- Pressure housing round the motor of a helium refrigerator, between crankcase and lid. Returning helium flows through it, past the motor.
- Distances run from the motor's mounting face. The motor is 80 mm in diameter and 82 mm long, its screw heads end at 86 mm, and its leads need 12 mm more.
- Crankcase and lid each have a flat-bottomed recess, 102 mm across and 2 mm deep. The crankcase's bottom is the motor's mounting face.
- In each recess lies an O-ring, in a groove from 91.1 to 97.9 mm diameter that the can has to cover.
- Gas holes in the crankcase reach out to 88 mm diameter and must stay open.
- Four bolts outside the can pull the lid on and carry its thrust.
- Pressure: 7 bar in use, 28 bar at most.
- Mass: 1 kg at most.
- Quantity: 500 a year.

The end faces decide this part. They have to cover O-ring grooves from 91.1 to 97.9 mm, leave gas holes open out to 88 mm, and drop into 102 mm recesses. Tube of 101.6 mm outside and 88.9 mm bore does all three. It leaves 1.1 mm of land inside the groove and 1.8 mm outside.

Pressure alone would need much less wall. At 28 bar the 6.35 mm carry 2.8 × 88.9 / (2 × 6.35) = 20 MPa, and the bolts take the thrust of the lid.

The can is 100 mm long. That leaves 14 mm behind the motor's screw heads for its leads. Round the motor there is a gap of 4.4 mm for the returning helium.

I use drawn 6061-T6 tube, at 0.5 kg. In steel it would weigh 1.5 kg, over the limit. Bore and outside stay as drawn, and only the two sealing ends are faced on a lathe. Then it is anodised black.

The model, in FreeCAD:

```python
"""Motor can."""

import FreeCAD as App
import Part
from FreeCAD import Vector

CAN_D = 101.6
CAN_BORE = 88.9
CAN_L = 100

bore = CAN_BORE
outside = CAN_D
length = CAN_L

result = Part.makeCylinder(outside / 2, length).cut(Part.makeCylinder(bore / 2, length))
Part.show(result)
```
